The rear end of a servo's hollow shaft needs a magnet ring for its encoder and a clamp for the bearings and rotor stacked on it. One piece shall do both. Heights run forward from the magnet ring's seat.
- Magnet ring 43.5 × 30 × 1.2 mm, facing a reader board 2.5 mm behind the seat.
- Shaft: M24 × 0.75 external thread from 1.5 to 5 mm.
- Bearing inner ring, 28.6 mm outside, its face at 5.5 mm, reached through a fixed lip of 31 mm bore whose rear face is at 3.2 mm.
- Surrounding fixed bore: 46.5 mm.
- A second hub, 28.8 mm across, turns independently inside the magnet ring, back from 1 mm.
- Must be tightened from behind, in a closed bore.
- 2,000 rpm; 1,500 a year.

The shaft's nut and the ring's carrier want the same place, so the hub is a nut with a wide rim. It is turned and threaded from 7075, which is strong enough for a fine thread and does not disturb the magnetic tracks.

A 28.4 mm nose passes the fixed lip with 1.3 mm of air and presses on the bearing's inner ring. The M24 thread runs through it. The rim is 45.7 mm across, which leaves 0.4 mm in the surrounding bore, and its front stays 0.6 mm off the lip.

The magnet ring lies in a 43.55 mm recess behind a lip 0.8 mm high, with 0.05 mm for adhesive. It stands 0.4 mm proud, so the lip never comes nearer the reader than the magnet does. The 30 mm bore behind the thread clears the inner hub by 0.6 mm.

No spanner fits around the rim, so four slots, 2.4 mm wide, are milled into its edge for a tube spanner that reaches past the magnet.

CAD program (FreeCAD, mm):

```python
"""Motor encoder hub. Also the nut that clamps rear bearing, rotor hub and front bearing against the shaft's shoulder; a tube spanner takes its rim."""

import FreeCAD as App
import Part
from FreeCAD import Vector

COVER_H = 10.5
HOUSING_Z = COVER_H
LEAD = 0.3
BOND = 0.05
CARRIER_Z = HOUSING_Z + 11
SHAFT_Z = CARRIER_Z - 4
SHAFT_THREAD_D = 24
NOSE_D = 28.4
CARRIER_LIP_Z = CARRIER_Z - 2.3
MOTOR_RING_D = 43.5
MOTOR_RING_BORE_D = 30
MAGNET_Z = CARRIER_Z - 5.5
HUB_LIP_H = 0.8
MOTOR_HUB_D, RIM_SLOTS, RIM_SLOT_W, RIM_SLOT_R = 45.7, 4, 2.4, 21.3
MOTOR_ENCODER_HUB = [
    (MOTOR_RING_BORE_D, MAGNET_Z), (MOTOR_RING_D + BOND, MAGNET_Z), (MOTOR_RING_D + BOND, MAGNET_Z - HUB_LIP_H, 0.2), (MOTOR_HUB_D, MAGNET_Z - HUB_LIP_H),
    (MOTOR_HUB_D, CARRIER_LIP_Z - 0.6, LEAD), (NOSE_D, CARRIER_LIP_Z - 0.6), (NOSE_D, CARRIER_Z, 0.2), (SHAFT_THREAD_D, CARRIER_Z), (SHAFT_THREAD_D, SHAFT_Z), (MOTOR_RING_BORE_D, SHAFT_Z)]


def section(outline, zero=0):
    """The half section of a turned piece whose origin lies at the level zero."""
    corners = [Vector(d / 2, 0, z - zero) for d, z, *_ in outline]
    points = []
    for i, (corner, (_, _, *size)) in enumerate(zip(corners, outline)):
        if size:
            for neighbour in (corners[i - 1], corners[(i + 1) % len(corners)]):
                points.append(corner + (neighbour - corner).normalize() * size[0])
        else:
            points.append(corner)
    return Part.Face(Part.makePolygon(points + [points[0]]))


hub = section(MOTOR_ENCODER_HUB, MAGNET_Z).revolve(Vector(0, 0, 0), Vector(0, 0, 1), 360)

# rim slot, round at its inner end and open outwards
depth = CARRIER_Z - MAGNET_Z
r = RIM_SLOT_W / 2
inner = RIM_SLOT_R + r
outer = RIM_SLOT_R + 2 * RIM_SLOT_W
a, b = Vector(inner, r, -depth), Vector(inner, -r, -depth)
c, d = Vector(outer, -r, -depth), Vector(outer, r, -depth)
profile = Part.Wire([
    Part.Arc(a, Vector(RIM_SLOT_R, 0, -depth), b).toShape(),
    Part.makeLine(b, c),
    Part.makeLine(c, d),
    Part.makeLine(d, a)])
slot = Part.Face(profile).extrude(Vector(0, 0, 2 * depth))
for i in range(RIM_SLOTS):
    hub = hub.cut(slot.rotated(Vector(0, 0, 0), Vector(0, 0, 1), i * 360 / RIM_SLOTS))

result = hub
Part.show(result)
```
